Inside a robot's forearm, a hollow shaft carries torque from a gear wheel at the elbow to a reducer near the wrist. Positions are in mm along the forearm axis from the wrist centre.

- Front: the reducer's splined socket, module 1.5, 36 teeth, from 376 to 400.
- Two lip seals for a 60 mm shaft, at 422 to 430 and 998 to 1,006. The shaft is pushed in from the rear through both.
- Ball bearing 55 x 80 x 13, at 1,007 to 1,020.
- Gear wheel with a 54 mm bore from 1,020 to 1,045.5 and a 78 mm hub.
- A 38 mm shaft turns inside at another speed. Its own bearing begins at 1,046, and a 38 x 50 x 7 lip seal must close the gap between the shafts just ahead of it.
- Peak torque 95 N m, reversing; up to 1,100 rpm.
- Grease at both ends, dry between the seals.
- 3,000 a year.

The inner shaft and the seals set the tube: a 44 mm bore leaves 3 mm round the 38 mm shaft, and the body is ground just under 60 mm for the lips. I start from heat-treated 42CrMo4 bright tube, so only the ends need turning. That steel has only some 30 to 35 HRC, though, and the lips want at least 45, or they wear grooves in it. So before it is ground, the body is induction hardened to 50 to 55 HRC under both seals, from 420 to 432 and from 996 to 1,006. The hard layer is 1 to 1.5 mm deep in the 8 mm wall, and grinding takes only 0.03 mm off it.

The hobbed spline is 57 mm over its tips and passes through both seals. Behind it a 49.5 mm neck lets the hob run out, then a 5 mm cone lifts the lip onto the body. The neck's wall is only 2.75 mm, yet 95 N m gives 16 x 95,000 x 49.5 / (π(49.5⁴ - 44⁴)) = 11 MPa.

At the rear the body's shoulder locates the bearing on a 55 mm seat, and the wheel follows on 54 mm. The wheel has 0.04 mm of interference, which carries the torque. A 5 mm key backs it up; its seat leaves 2 mm of wall, too little to make it the main drive. The last 8 mm of bore opens to 50 mm for the seal.

CAD program (build123d, mm):

```python
"""J4 shaft."""

import math
from typing import NamedTuple
from build123d import *

SHOULDER = (-312, 670)  # x, z of J2
FOREARM_LENGTH = 1280
TOOL_FACE = 235
ARM_LEAN = 60
EDGE = 0.5
PILOT_PLAY, WIDE_PLAY, PRESS, JOURNAL = 0.05, 0.12, 0.04, 0.012  # on a diameter: play of a small and a large pilot, interference of a wheel and of a bearing ring
SLIP, SNUG, SLEEVE_PLAY, GROUND = 0.01, 0.006, 0.02, 0.06  # on a diameter: play of a standing bearing ring, interference of a thin ring, play of a bearing sleeve, and what is ground off bright bar
END_FLOAT, SHIM = 0.05, 0.5  # between the outer rings of a bearing pair; nominal shim behind each mitre gear, chosen for its mounting distance
BASE_CEILING = 148
TUBE_D = 90
TUBE_BORE = 80
TUBE_TOP = 398
DOG_D = 36
DOG_OUT = 21
DOG_SEAT = 44
LOCK_GROOVE = (9, 3)
STOP_ROD_AT, STOP_ROD_D, STOP_TRAVEL, STOP_LUG, STOP_TOP = (280, 224), 32, 38, 60, 248
STOP_BLOCK = (50, 48, 70)
CRUSH_TUBE = (43, 48, 80)
RING_PROUD = 2
STOP_SPAN = STOP_BLOCK[1] / 2 + STOP_TRAVEL + RING_PROUD + CRUSH_TUBE[2]
J1_MOTOR_Z = 440
J1_MODULE = 2.5
J1_TEETH = (20, 116)
J1_GEAR_Z = 318
J1_GEAR_FACE = 25
J1_GEAR_WEB = (5, 20)  # in the middle of the rim, so that it quenches flat
TRUNNION, BALANCER_Y, CRANK = (340, 660), -166, 216
CLEVIS = (-262, -121)
CAN_R = 140
FRONT_PLATE = 16
CAN_MOUTH = (240, 32)
PLATE_PILOT = 4
PIN_D = 40
BUSH_D = 44
BUSH_LENGTH = 25
ROD_THREAD = 24
EYE_NECK = 84
CRANK_BORE = 48
CRANK_NOSE = (36, 127)
ROD_GUIDE, GUIDE_D, GUIDE_FLANGE, WIPER = (-19, 88), 60, 16, (40, 50, 5)  # ends, diameter and flange of the guide in the front plate
PISTON_AT = 52
PISTON_D = 236
PISTON_THICK = 14
PISTON_HUB = (-12, 8)
SPRING_RIM, SPRING_HUB = (187, 181, 8), 106  # outside, bore, height
ELBOW_BACK = -150
SPUR_MODULE, SPUR_FACE = 2, 16
SPUR_BACKLASH, BACKLASH = {J1_MODULE: 0.25, SPUR_MODULE: 0.2}, 0.16  # by module; of the splines and the shimmed mitres
WRIST_DRIVES = {"J4": (-52, 19, 71, 1040), "J5": (42, 24, 66, 1059), "J6": (138, 33, 57, 1078)}  # motor's angle
MOTOR_FACE = FOREARM_LENGTH + ELBOW_BACK
WRIST_BOSS = -64
GEAR_FLOOR = -96
J6_OUTPUT = 217
TOOL_D = 160
TOOL_BORE = 80
CROSS_TEETH = 48
CROSS_GEAR_Z = 110
SLEEVE_D = 62
J5_SLEEVE_D = 82
SLEEVE_NOSE = (57, 42)
NECK_NOSE_D = 80
NECK_SLEEVE_D = 82
NECK_FLANGE = 283.5
MITRE_MODULE, SMALL_MITRE, LARGE_MITRE = 3, (17, 18, 29), (24, 29.5, 40)  # teeth, front and back from the apex
WHEEL_SEAT, WHEEL_SPAN = {"J5": 42, "J6": 31}, 24  # the first of a mitre wheel's two bearings, from the apex, and the step to the second
SLEEVE_FLANGE, WHEEL_THREAD = (50, 56), (25, 1.5)  # the flange of a mitre wheel's sleeve, and its lock nut
SHAFT_D, SHAFT_BORE = {"J4": 60, "J5": 38, "J6": 20}, {"J4": 44, "J5": 24}
SPLINES = {"J4": (1.5, 36), "J5": (1, 32), "J6": (1, 16), "wheel": (1, 20)}  # module, teeth
SPLINE_LENGTH, SPLINE_AT = 22, {"J4 shaft": 378, "J5 shaft": 160, "J6 shaft": 127, **{f"{axis} bevel wheel": z + 57 for axis, z in WHEEL_SEAT.items()}}
KEY, CROSS_KEY = (5, 5, 12, 3), (8, 7, 20, 4)  # DIN 6885 A: width, height, length, depth in the shaft
KEYS = {"J4 shaft": (54, 1029, KEY), "J5 shaft": (34, 1063, KEY), "J6 shaft": (16, 1087, KEY), "Cross bevel": (25, 113.5, CROSS_KEY)}  # seat diameter, place, key
KEYWAY_RUN_OUT = (60, -4, -1)  # the groove in which the J4 wheel's keyway ends, short of seal and bearing
BEARINGS = {"6002": (15, 32, 9), "6005": (25, 47, 12), "6907": (35, 55, 10), "6805": (25, 37, 7), "6806": (30, 42, 7),
            "2912": (60, 85, 16), "6822": (110, 140, 16), "6909": (45, 68, 12), "6911": (55, 80, 13), "5008": (40, 68, 38)}


class Motor(NamedTuple):
    across: float
    flange: float
    length: float
    pilot: float
    circle: float
    screw: int
    shaft: float
    shaft_end: float
    key: float


MAIN, SMALL = Motor(174, 18, 232, 114.3, 200, 12, 32, 64, 10), Motor(130, 12, 180, 110, 145, 8, 24, 50, 8)
MOTOR_COLLAR = 7


def polar(r, angle):
    return r * math.cos(math.radians(angle)), r * math.sin(math.radians(angle))


def corners(width, height, centre=(0, 0)):
    return [(centre[0] + a * width / 2, centre[1] + b * height / 2) for a, b in ((-1, -1), (1, -1), (1, 1), (-1, 1))]


FACING = {"+x": Rot(0, 90, 0), "-x": Rot(0, -90, 0), "+y": Rot(-90, 0, 0), "-y": Rot(90, 0, 0), "+z": Rot(0, 0, 0), "-z": Rot(180, 0, 0)}


def on(side, level=0, point=(0, 0)):
    """A place whose z looks toward side, at that level; point gives the two other coordinates in the order x, y, z."""
    xyz = list(point)
    xyz.insert("xyz".index(side[1]), level)
    return Pos(*xyz) * FACING[side]


FLOOR = Location()
ARM = Pos(SHOULDER[0], 0, SHOULDER[1]) * Rot(0, ARM_LEAN - 90, 0)
CRANK_PIN, PIVOT = (ARM * Pos(0, BALANCER_Y, -CRANK)).position, Vector(TRUNNION[0], BALANCER_Y, TRUNNION[1])
EYE_AT = -(PIVOT - CRANK_PIN).length
STOP_LOCKS = [on("+z", STOP_TOP, (STOP_ROD_AT[0], s * (STOP_SPAN + STOP_LUG / 2))) for s in (-1, 1)]  # set screws on the rod
DOG_LOCK_Z = 26


def pinion_teeth(axis):
    """Where a pinion's teeth begin and end, from its motor's flange: 1 wider than the wheel at each side."""
    near, face = (J1_MOTOR_Z - J1_GEAR_Z - J1_GEAR_FACE, J1_GEAR_FACE) if axis == "J1" else (MOTOR_FACE - WRIST_DRIVES[axis][3] - SPUR_FACE, SPUR_FACE)
    return near - 1, near + face + 1


CUT = Mode.SUBTRACT


def closed(runs):
    """A face inside runs of one point (a corner) or three (an arc), joined by straight lines."""
    runs, edges = [[Vector(*p) for p in run] for run in runs], []
    for run, following in zip(runs, runs[1:] + runs[:1]):
        if len(run) == 3:
            edges.append(Edge.make_three_point_arc(*run))
        if (run[-1] - following[0]).length > 1e-6:
            edges.append(Edge.make_line(run[-1], following[0]))
    face = Face(Wire(edges))
    return face if face.normal_at().Z > 0 else closed([[tuple(p) for p in run[::-1]] for run in runs[::-1]])


def outline(points):
    """A polygon of (u, v) corners; a third number rounds that corner."""
    runs = []
    for before, (u, v, *radius), after in zip(points[-1:] + points[:-1], points, points[1:] + points[:1]):
        corner = Vector(u, v)
        if not radius:
            runs.append([corner])
            continue
        a, b = (Vector(*before[:2]) - corner).normalized(), (Vector(*after[:2]) - corner).normalized()
        half = math.acos(a.dot(b)) / 2
        leg, rise = radius[0] / math.tan(half), radius[0] / math.sin(half) - radius[0]
        runs.append([corner + a * leg, corner + (a + b).normalized() * rise, corner + b * leg])
    return closed(runs)


def oblong(width, height, radius=0, centre=(0, 0)):
    return outline([(*p, radius) if radius else p for p in corners(width, height, centre)])


def broken(profile):
    """A turned profile of (r, z) with its square outer corners chamfered."""
    turning = math.copysign(1, sum(a[0] * b[1] - b[0] * a[1] for a, b in zip(profile, profile[1:] + profile[:1])))
    out = []
    for before, corner, after in zip(profile[-1:] + profile[:-1], profile, profile[1:] + profile[:1]):
        p = Vector(*corner[:2])
        a, b = Vector(*before[:2]) - p, Vector(*after[:2]) - p
        if len(corner) == 2 and p.X > 0 and abs(a.dot(b)) < 1e-6 and abs(a.X * a.Y) < 1e-6 and b.cross(a).Z * turning > 0 and min(a.length, b.length) > 1.4:
            out += [tuple(p + side.normalized() * EDGE)[:2] for side in (a, b)]
        else:
            out.append(corner)
    return out


def stepped(start, outside, inside=()):
    """The profile of a shaft or sleeve from z = start: (diameter, up to z) for each step outside, and likewise inside."""
    def side(steps):
        return [p for (d, end), begin in zip(steps, [start] + [z for _, z in steps]) for p in ((d / 2, begin), (d / 2, end))]
    return side(outside) + side(inside or [(0, outside[-1][1])])[::-1]


def thinning(module):
    return SPUR_BACKLASH.get(module, BACKLASH) / 2


def half_tooth(module, teeth, r):
    """Half the angle that a 20 degree involute tooth takes up at radius r."""
    involute = lambda a: math.tan(a) - a
    base = module * teeth / 2 * math.cos(math.radians(20))
    return math.degrees((math.pi / 2 - thinning(module) / module) / teeth + involute(math.radians(20)) - involute(math.acos(min(base / r, 1))))


def flank(module, teeth, past=0):
    """(radius, half tooth angle) at the root, and at three points of the involute up to the tip."""
    pitch = module * teeth / 2
    root, tip = pitch - 1.25 * module, pitch + module + past
    start = max(pitch * math.cos(math.radians(20)), root + 0.2 * module)
    return [(r, half_tooth(module, teeth, r)) for r in (root, start, (start + tip) / 2 - 0.1 * module, tip)]


def mitre_head(mitre):
    """The cones of a mitre gear's blank, from its front face to its back; the apex is at z = 0."""
    teeth, front, back = mitre
    pitch, tip = MITRE_MODULE * teeth / 2, MITRE_MODULE / math.sqrt(2)
    return [(front * (pitch + tip) / (pitch - tip), front), (pitch + tip, pitch - tip), (2 * pitch - back, back)]


def plane(axis, level):
    return {"x": Plane.YZ.offset(level), "y": Plane.XZ.offset(-level), "z": Plane.XY.offset(level)}[axis]


def slab(axis, sketch, start, end, mode=Mode.ADD, draft=0):
    """Extrudes a sketch, drawn in the two other coordinates, along an axis."""
    extrude(plane(axis, start) * sketch, amount=abs(end - start), dir=tuple(math.copysign(k == axis, end - start) for k in "xyz"), taper=draft, mode=mode)


def revolved(profile, at=FLOOR, mode=Mode.ADD):
    """Revolves a profile of (r, z) about the z axis of a place."""
    revolve(at * (Plane.XZ * outline(profile)), Axis(at), mode=mode)


def cut_teeth(module, teeth, start, end):
    """Spur or spline teeth; one tooth stands on +x."""
    side, runs = flank(module, teeth, 0.1 * module), []
    for k in range(teeth):
        rising, falling = ([polar(r, k * 360 / teeth + s * half) for r, half in side] for s in (-1, 1))
        runs += [rising[:1], rising[1:], falling[:0:-1], falling[:1]]
    slab("z", Face(Wire.make_circle(module * (teeth / 2 + 2)), [closed(runs).outer_wire()]), start, end, CUT)


def cut_key_seat(piece):
    d, z, (width, _, length, depth) = KEYS[piece]
    slab("x", oblong(width, length, width / 2, (0, z)), d / 2 - depth, d / 2 + 1, CUT)


ROD_SHOULDER = EYE_AT + EYE_NECK - PISTON_AT - PISTON_HUB[0]
EYE_RING = [CLEVIS[0] - BALANCER_Y + s * BEARINGS["5008"][2] / 2 for s in (-1, 1)]  # the faces of the eye bearing, along the crank pin
RUNNING, DRILL_POINT = PIN_D - GROUND, 0.9


def pinion_profile(axis):
    near, far = pinion_teeth(axis)
    if axis == "J1":
        outside = stepped(MOTOR_COLLAR, [(54, 78), (42, near), (J1_MODULE * (J1_TEETH[0] + 2), far)])[:-2]
        return outside + [(4.5, far), (4.5, 70.1), (12.5, 67.2), (12.5, 66), (MAIN.shaft / 2, 66), (MAIN.shaft / 2, MOTOR_COLLAR)]
    tip = SPUR_MODULE * (WRIST_DRIVES[axis][1] + 2)
    if axis == "J4":
        outside = stepped(MOTOR_COLLAR, [(39, 59), (32, near), (tip, far)])[:-2]
        return outside + [(4.5, far), (4.5, 55), (10, 53), (10, 52), (SMALL.shaft / 2, 52), (SMALL.shaft / 2, MOTOR_COLLAR)]
    return stepped(MOTOR_COLLAR, [(39, near), (tip, far)], [(SMALL.shaft, far)])


def wheel_d(axis):
    return SPUR_MODULE * (WRIST_DRIVES[axis][2] + 2)


def spline_end(piece, axis, neck):
    """Steps of a splined end, and of the neck behind it in which the hob runs out."""
    module, teeth = SPLINES[axis]
    return [(module * (teeth + 2), SPLINE_AT[piece] + SPLINE_LENGTH), (module * (teeth - 3), SPLINE_AT[piece] + SPLINE_LENGTH + neck)]


def drive_shaft(axis, neck, body_end, seats, inside=()):
    """Splined end, neck, a cone that leads the seal's lip onto the ground body, and the seats at the rear."""
    piece, r = f"{axis} shaft", (SHAFT_D[axis] - GROUND) / 2
    (tip, _), (_, cone) = front = spline_end(piece, axis, neck)
    profile = stepped(SPLINE_AT[piece], [*front, (2 * r, body_end), *seats], inside)
    return profile[:4] + [(tip / 2, cone), (r, cone + 5)] + profile[5:]


def bevel_wheel(axis, mitre):
    """One journal for both bearings, the lock nut's thread, a neck and the spline."""
    z, piece = WHEEL_SEAT[axis], f"{axis} bevel wheel"
    spline, (neck, _) = spline_end(piece, "wheel", 0)
    return mitre_shaft(mitre, [(33, z - SHIM), (25 + JOURNAL, z + WHEEL_SPAN + 10), (WHEEL_THREAD[0], z + WHEEL_SPAN + 21), (neck, SPLINE_AT[piece]), spline])


def bearing_pair(size, first, second, between):
    """The bore of a sleeve for two bearings that begin at first and second."""
    _, outside, width = BEARINGS[size]
    return [(outside + SLIP, first + width), (between, second - END_FLOAT), (outside + SLIP, second + width)]


def grooved(d, play, *middles):
    """Steps of a pin, up to the end of the last groove for a set screw."""
    width, depth = LOCK_GROOVE
    return [step for z in middles for step in ((d - play, z - width / 2), (d - 2 * depth, z + width / 2))]


def mitre_shaft(mitre, outside, inside=(), drilled=None):
    shank = [(r, z - DRILL_POINT * ((2 * r, z) == drilled)) for r, z in stepped(mitre[2], outside, inside)]
    return mitre_head(mitre) + shank[:-1] + [(shank[-1][0], mitre[1])]


PROFILES = {
    "Guard tube": stepped(BASE_CEILING - 6, [(124, BASE_CEILING), (TUBE_D + 2 - PILOT_PLAY, 192), (TUBE_D, TUBE_TOP - 8)])[:-2]
                  + [(TUBE_D / 2 - 2.5, TUBE_TOP), (TUBE_BORE / 2, TUBE_TOP), (TUBE_BORE / 2, BASE_CEILING - 6)],  # with the lead-in of DIN 3760
    "Stop rod": stepped(-STOP_SPAN - STOP_LUG, [*grooved(STOP_ROD_D, GROUND, *(lock.position.Y for lock in STOP_LOCKS)), (STOP_ROD_D - GROUND, STOP_SPAN + STOP_LUG)]),
    "Stop dog": stepped(-DOG_OUT, [*grooved(DOG_D, SLEEVE_PLAY, DOG_LOCK_Z), (DOG_D - SLEEVE_PLAY, DOG_SEAT)]),
    "Crush tube": stepped(0, [CRUSH_TUBE[1:]], [CRUSH_TUBE[::2]]),
    "Centre gear": stepped(0, [(J1_MODULE * (J1_TEETH[1] + 2), J1_GEAR_FACE)], [(174, J1_GEAR_WEB[0]), (120, J1_GEAR_WEB[1]), (174, J1_GEAR_FACE)]),
    **{f"{axis} pinion": pinion_profile(axis) for axis in ("J1", *WRIST_DRIVES)},
    "J4 wheel": stepped(-20, [(63, -16), (78, 0), (wheel_d("J4"), SPUR_FACE)], [(54, KEYWAY_RUN_OUT[1]), KEYWAY_RUN_OUT[::2], (54, 5.5), (55 + SLIP, SPUR_FACE)]),
    "J5 wheel": stepped(-3, [(43, 0), (wheel_d("J5"), SPUR_FACE)], [(34, SPUR_FACE)]),
    "J6 wheel": stepped(-1, [(36, 0), (wheel_d("J6"), SPUR_FACE)], [(16, SPUR_FACE)]),
    "J4 shaft": drive_shaft("J4", 14, 1007, [(55 + JOURNAL, 1020), (54 + PRESS, 1046)], [(SHAFT_BORE["J4"], 1038), (50, 1046)]),
    "J5 shaft": drive_shaft("J5", 14, 1046, [(35 + JOURNAL, 1056), (34 + PRESS, 1075)], [(SHAFT_BORE["J5"], 1070.5), (26, 1075)]),
    "J6 shaft": drive_shaft("J6", 12, 1077, [(16 + PRESS, 1097), (15 + JOURNAL, 1106)]),
    "Neck sleeve": stepped(54, [(NECK_NOSE_D - SLEEVE_PLAY, 240), (NECK_SLEEVE_D - SLEEVE_PLAY, NECK_FLANGE), (112, NECK_FLANGE + 10)], [*bearing_pair("6909", 54, 150, 62), (72, NECK_FLANGE + 10)]),
    "Cross sleeve": [(28.5, 37)] + stepped(40, [(60 - SLIP, 1 - WRIST_BOSS), (SLEEVE_D - SLEEVE_PLAY, -GEAR_FLOOR), (86, 6 - GEAR_FLOOR)], bearing_pair("6005", 42, 90, 41))[:-1] + [((47 + SLIP) / 2, 37)],
    **{f"{axis} sleeve": stepped(z, [*nose, (pilot - SLEEVE_PLAY, SLEEVE_FLANGE[0]), (flange, SLEEVE_FLANGE[1]), (57, z + WHEEL_SPAN + 12)], bearing_pair("6005", z, z + WHEEL_SPAN, 41))
       for (axis, z), nose, pilot, flange in zip(WHEEL_SEAT.items(), ([], [SLEEVE_NOSE]), (J5_SLEEVE_D, SLEEVE_D), (106 - SLEEVE_PLAY, 86))},
    "Wheel spacer": stepped(0, [(32, WHEEL_SPAN - 12)], [(26, WHEEL_SPAN - 12)]),
    "Neck spacer": stepped(66, [(52, 150)], [(46, 150)]), "Cross spacer": stepped(54, [(32, 90)], [(26, 90)]),  # carry the clamping force past the balls
    "J5 bevel pinion": mitre_shaft(LARGE_MITRE, [(52, 54 - SHIM), (45 + JOURNAL, 160), (45, 174), (41, 185)], [(42 - SNUG, 38), (38, 120), (37 - SNUG, 127.5), (35, 158), (30, 185)]),
    "J6 bevel pinion": mitre_shaft(SMALL_MITRE, [(34, 31 - SHIM), (30 + SNUG, 38), (28, 120), (25 + SNUG, 128), (24, 150)], [(19, 125), (14, 150)], drilled=(19, 125)),
    "J5 bevel wheel": bevel_wheel("J5", LARGE_MITRE), "J6 bevel wheel": bevel_wheel("J6", SMALL_MITRE),
    "Cross bevel": mitre_shaft(SMALL_MITRE, [(33, 42 - SHIM), (25 + JOURNAL, CROSS_GEAR_Z + SPUR_FACE - 1)]),
    "Cross gear": stepped(-8, [(35, -6), (42, 0), (SPUR_MODULE * (CROSS_TEETH + 2), SPUR_FACE)], [(25 - SNUG, SPUR_FACE)]),  # drawn onto its seat by the end screw
    "Tool flange": stepped(0, [(TOOL_D, TOOL_FACE - J6_OUTPUT)], [(TOOL_BORE, TOOL_FACE - J6_OUTPUT)]),
    "J5 cover": [(84, 130), (112, 130), (112, 147), (91, 147), (89, 158), (0, 158), (0, 147), (79, 147), (79.4, 143), (84, 143)],
    "Balancer plate": stepped(-FRONT_PLATE, [(2 * CAN_R, 0), (CAN_MOUTH[0] - WIDE_PLAY, PLATE_PILOT), (SPRING_RIM[0], PLATE_PILOT + SPRING_RIM[2])],
                              [(GUIDE_D, PLATE_PILOT), (SPRING_RIM[1], PLATE_PILOT + SPRING_RIM[2])]),
    "Rod guide": stepped(ROD_GUIDE[0], [(GUIDE_D - PILOT_PLAY, PLATE_PILOT), (SPRING_HUB, GUIDE_FLANGE), (58, ROD_GUIDE[1])],
                         [(WIPER[1], ROD_GUIDE[0] + WIPER[2]), (BUSH_D, ROD_GUIDE[0] + WIPER[2] + BUSH_LENGTH), (42, ROD_GUIDE[1] - BUSH_LENGTH), (BUSH_D, ROD_GUIDE[1])]),
    "Piston": stepped(PISTON_HUB[0], [(SPRING_HUB, -SPRING_RIM[2]), (SPRING_RIM[0], 0), (PISTON_D, PISTON_THICK - 4), (PISTON_D - 16, PISTON_THICK)],
                      [(ROD_THREAD + 0.5, PISTON_HUB[1]), (56, PISTON_THICK)]),
    "Balancer rod": stepped(ROD_SHOULDER - 30, [(ROD_THREAD, ROD_SHOULDER - 6), (19.5, ROD_SHOULDER), (RUNNING, 0), (ROD_THREAD, 45)]),
    "Trunnion pin": stepped(-64, [(RUNNING, 0), (88, 12)]),
    "Crank pin": stepped(-CRANK_NOSE[1], [(CRANK_NOSE[0] - SLEEVE_PLAY, EYE_RING[0] + 1), (PIN_D + JOURNAL, EYE_RING[1]), (CRANK_BORE - SLEEVE_PLAY, 0), (78, 12)]),
    "Crank sleeve": stepped(CLEVIS[0] - CLEVIS[1], [(CRANK_BORE - SLEEVE_PLAY, EYE_RING[0])], [(0, -CRANK_NOSE[1] - 1), (CRANK_NOSE[0], EYE_RING[0])]),
}
axis = "J4"

piece = f"{axis} shaft"
# Before grinding, the body is induction hardened to 50 to 55 HRC under its two seals: z = 420 to 432 and 996 to 1006
with BuildPart() as shaft:
    revolved(broken(PROFILES[piece]))
    cut_teeth(*SPLINES[axis], SPLINE_AT[piece], SPLINE_AT[piece] + SPLINE_LENGTH)
    cut_key_seat(piece)

result = shaft.part
```
